- Catches one side of a vertical ram when its brake fails. Energy: about 18 J each, an estimate.
- Datum: centre of the bumper's seat under a flat plate; y outward, z along the bumper.
- Fixing: two M4 screws at y = -2.5, z = ±11.5, with metal sleeves 6.5 mm in diameter under their heads. Each sleeve ends in a collar, 10 mm across and 1.2 mm thick, that holds the bumper down.
- It lands on a flat metal face that covers y = -8 to 13.5 and z = -37 to 38.
- A guide block interrupts that face over z = ±17, inward of y = 1.5. It ends 0.3 mm below the face and must never be hit.
- The block's grease nipple, 4.5 mm across at y = -3, z = 0, stands 5.7 mm above the face.
- Whatever height the bumper takes is lost from the stroke: 20 mm at most.
- Oil mist. 600 a year.

Urethane of 90 Shore A takes the blow and stands oil. At 600 a year it is milled from cast slab, with no mould to pay for.

The block is a 16 × 16 mm bar, 76 mm long. A pocket 11 mm wide and 36 long faces the guide block, so only the rest of the bumper lands: about 790 mm². Taking 40 MPa for the urethane, the stiffness is 40 × 790 / 16 = 2 kN/mm, and 18 J squeezes it about 4.2 mm at 8.5 kN.

The pocket is 11 mm deep. That hides the screw heads, which stay clear of the guide block even at full squeeze, and leaves a 5 mm web for the screws to hold. A 6.6 mm hole through the web gives the grease nipple more room.

The outer corners are rounded to 5 mm.

The model, in OpenSCAD:

```openscad
// Bumper.

$fn = 96;
eps = 0.01;

M6_CLEAR = 6.6;
BLOCK_W = 34;
STRIKER_GAP = 1;
STOP_H = 76;
BUMPER_W = 16;
BUMPER_T = 16;
BUMPER_R = 5;
BUMPER_WEB = 5;
POCKET_W = 11;
POCKET_L = BLOCK_W + 2 * STRIKER_GAP;
POCKET_R = 3.5;
POCKET_Y = (POCKET_W - BUMPER_W) / 2;
POCKET_DEPTH = BUMPER_T - BUMPER_WEB;
BUMPER_SCREWS = 23;
BUMPER_RELIEF = 6.6;  // the relief clears the block's grease nipple

module rounded_rectangle(w, h, r) {
    offset(r = r) offset(delta = -r) square([w, h], center = true);
}

module web_hole(d, z) {
    translate([POCKET_Y, z, POCKET_DEPTH - eps])
        cylinder(d = d, h = BUMPER_WEB + 2 * eps);
}

module bumper_pocket() {
    translate([-BUMPER_W / 2, 0, -eps])
        linear_extrude(POCKET_DEPTH + eps)
            rounded_rectangle(2 * POCKET_W, POCKET_L, POCKET_R);
}

module bumper() {
    translate([-BUMPER_T, 0, 0]) rotate([90, 0, 90])
        difference() {
            linear_extrude(BUMPER_T)
                rounded_rectangle(BUMPER_W, STOP_H, BUMPER_R);
            bumper_pocket();
            // ferrules
            for (s = [-1, 1]) web_hole(M6_CLEAR, s * BUMPER_SCREWS / 2);
            // nipple relief
            web_hole(BUMPER_RELIEF, 0);
        }
}

bumper();
```
